This guide turns ±18° in a thumbstick's frame and carries the stick, which also leans ±18° along it. Ten a year. Origin at the pivot, x along the guide, z up, mm.
- Stick: 2.00 thick, 2.7 wide; its eye, Ø4.6, reaches z=-3.6. Cross pin along y: Ø2.02, with M2.5 thread at one end, 7 long.
- A second guide's rails pass above, 7.5 wide along x, underside 4.8 from the pivot, rocking ±18° along x.
- Bearing: Ø3.00 bore, x=-8.83 to -6.83; it takes end thrust on its inner face.
- Potentiometer slot: 1.0 thick, 2.5 wide, x=-11.6 to -9.1, level when the stick is upright.
- Stop: gap with sides at y=±3.75, top z=-4.5, x=-7 to -5.3. A circuit board closes the frame below, at z=-8.
- Frame wall at x=8, with a U notch of radius 4.05; sill below z=-6.
- Gear against x=11.9: 1.2 thick, two Ø1.8 holes at y=±2.5. Shaft Ø1.47 from x=7.5.
- Loads: 187 N·mm about x, 18 N along x.

The stick needs a close slot and the ends need close fits, but the form between them is free. I print the guide in tough resin with stock, then mill journal, tang, slot and pegs to size.

It is a Ø7.5 bar. Its middle is cut flat at z = 2.4, because a full round would foul the rocking rails, whose edge comes down to 3.4 mm. The slot is 2.03 mm wide, so the cheeks hold the stick with 0.03 mm of play. Below z = 1.2 it is only as long as the leaning eye needs, which keeps the cheeks stiff. One Ø2.05 hole crosses both cheeks: one side is tapped M2.5, the other seats the pin.

At the sensor end are a Ø2.97 journal and a tang 1.03 thick, which presses into the potentiometer without play. The finger under the end disc has flanks that stand upright at 18°, so it meets the gap's side flat. A heel under the hub takes thrust on the frame wall. Two Ø1.86 pegs drive the gear by a press fit.

The model, in CadQuery:

```python
"""X guide. Lower guide: a flat-topped bar between whose cheeks the stick is pinned. The print carries stock on the faces that are cut to size."""

from math import atan, cos, degrees, radians, sin
import cadquery as cq

SWING = 18
GEAR_AT = 11.9
HUB_D, X_HUB_FROM, SLOT_END, DISC_FACE = 7.5, 6.3, 5.5, 6.8
CLOSE_PLAY = 0.03  # of every fit between the thumb and a potentiometer
JOURNAL_BORE, JOURNAL_LENGTH = 3, 2
JOURNAL_D = JOURNAL_BORE - CLOSE_PLAY
TANG_THICKNESS, TANG_WIDTH, TANG_END = 1.03, 2.4, 11.2  # pressed into the potentiometer's slot of 1; it lies level, as the potentiometer lies on its side
X_GUIDE_TOP, X_SLOT_END = 2.4, 5
CHEEK_END, SLOT_STEP = 3.8, 1.2  # below the step the slot is no longer than the stick needs, which keeps the cheeks stiff
RAIL_FOOT = 7.5
PEG_D = 1.86
PEG_R = 2.5
PEG_LENGTH = 1.2
FINGER_R = 7.7  # travel stop under each end disc; its flanks stand upright at the ends of the swing
HEEL_WIDTH, HEEL_DROP = 3.6, 5.4  # under each hub: it bears on the frame's wall at GEAR_WALL, which takes the thrust toward the gear
SHAFT_HOLE = 1.5
SHAFT_FROM = RAIL_FOOT
STICK_THICKNESS = 2
PIVOT_THREAD = 2.5
PIVOT_PITCH = 0.45
STICK_SLOT = STICK_THICKNESS + CLOSE_PLAY
GEAR_WALL = 8
LEAD_IN = 0.3


def polar(radius, angle):
    return radius * cos(radians(angle)), radius * sin(radians(angle))


def guide_ends(hub_from, stock):
    """What both guides share, along X: end disc, stop finger, journal and tang; hub, thrust heel, drive pegs and the shaft's hole."""
    disc_thickness = DISC_FACE - SLOT_END
    journal = (
        cq.Workplane("ZY", origin=(-DISC_FACE, 0, 0))
        .circle(JOURNAL_D / 2 + stock)
        .extrude(JOURNAL_LENGTH)
        .faces("<X")
        .edges()
        .chamfer(LEAD_IN / 2)
    )

    # The tang's tip narrows by half of its length on every side
    tip_length = 2 * (LEAD_IN + stock)
    tang_thickness = TANG_THICKNESS + 2 * stock
    tang = (
        cq.Workplane("ZY", origin=(-DISC_FACE, 0, 0))
        .rect(tang_thickness, TANG_WIDTH)
        .extrude(TANG_END - DISC_FACE - tip_length)
    )
    tip = (
        cq.Workplane("ZY", origin=(tip_length - TANG_END, 0, 0))
        .rect(tang_thickness, TANG_WIDTH)
        .extrude(tip_length, taper=degrees(atan(0.5)))
    )

    disc = cq.Workplane("YZ", origin=(-DISC_FACE, 0, 0)).circle(HUB_D / 2).extrude(disc_thickness)
    hub = cq.Workplane("YZ", origin=(hub_from, 0, 0)).circle(HUB_D / 2).extrude(GEAR_AT - hub_from)

    right, down = polar(HUB_D / 2, -SWING)
    finger = (
        cq.Workplane("YZ", origin=(-DISC_FACE, 0, 0))
        .polyline([(-right, down), (0, -HUB_D / 2 / sin(radians(SWING))), (right, down)])
        .close()
        .extrude(disc_thickness)
        .intersect(cq.Workplane("YZ", origin=(-DISC_FACE, 0, 0)).circle(FINGER_R).extrude(disc_thickness))
    )

    heel = (
        cq.Workplane("XZ")
        .polyline(
            [
                (SLOT_END, 0),
                (SLOT_END, -HEEL_DROP),
                (GEAR_WALL - LEAD_IN, -HEEL_DROP),
                (GEAR_WALL, -HEEL_DROP + LEAD_IN),
                (GEAR_WALL, 0),
            ]
        )
        .close()
        .extrude(HEEL_WIDTH / 2, both=True)
    )

    gear_face = cq.Workplane("YZ", origin=(GEAR_AT, 0, 0))
    pegs = (
        cq.Workplane("YZ", origin=(GEAR_AT, 0, 0))
        .pushPoints([(PEG_R, 0), (-PEG_R, 0)])
        .circle(PEG_D / 2 + stock)
        .extrude(PEG_LENGTH)
        .faces(">X")
        .edges()
        .chamfer(LEAD_IN + stock)
    )

    return (
        disc.union(hub)
        .union(finger)
        .union(journal)
        .union(tang)
        .union(tip)
        .union(heel)
        .copyWorkplane(gear_face)
        .cskHole(SHAFT_HOLE - 2 * stock, SHAFT_HOLE + 2 * LEAD_IN, 90, depth=GEAR_AT - SHAFT_FROM)
        .union(pegs)
    )


stock = 0.0

above = cq.Workplane("XY", origin=(-SLOT_END, 0, X_GUIDE_TOP)).box(
    SLOT_END + X_HUB_FROM, 2 * HUB_D, HUB_D, centered=(False, True, False)
)
lower_slot = (
    cq.Workplane("XY")
    .slot2D(2 * (CHEEK_END - stock), STICK_SLOT - 2 * stock)
    .extrude(HUB_D, both=True)
)
upper_slot = (
    cq.Workplane("XY", origin=(0, 0, SLOT_STEP))
    .slot2D(2 * (X_SLOT_END - stock), STICK_SLOT - 2 * stock)
    .extrude(HUB_D)
)
# One hole at the core size: tapped for the pivot screw in one cheek, a seat for its pin in the other
pivot_hole = (
    cq.Workplane("XZ")
    .circle((PIVOT_THREAD - PIVOT_PITCH) / 2 - stock)
    .extrude(HUB_D, both=True)
)

guide = (
    guide_ends(-SLOT_END, stock)
    .cut(above)
    .cut(lower_slot)
    .cut(upper_slot)
    .faces("|Z")
    .faces(">Z")
    .edges(cq.selectors.BoxSelector((-X_SLOT_END, -STICK_SLOT, 0), (X_SLOT_END, STICK_SLOT, HUB_D)))
    .chamfer(LEAD_IN / 2 + stock)
    .cut(pivot_hole)
)

result = guide
```
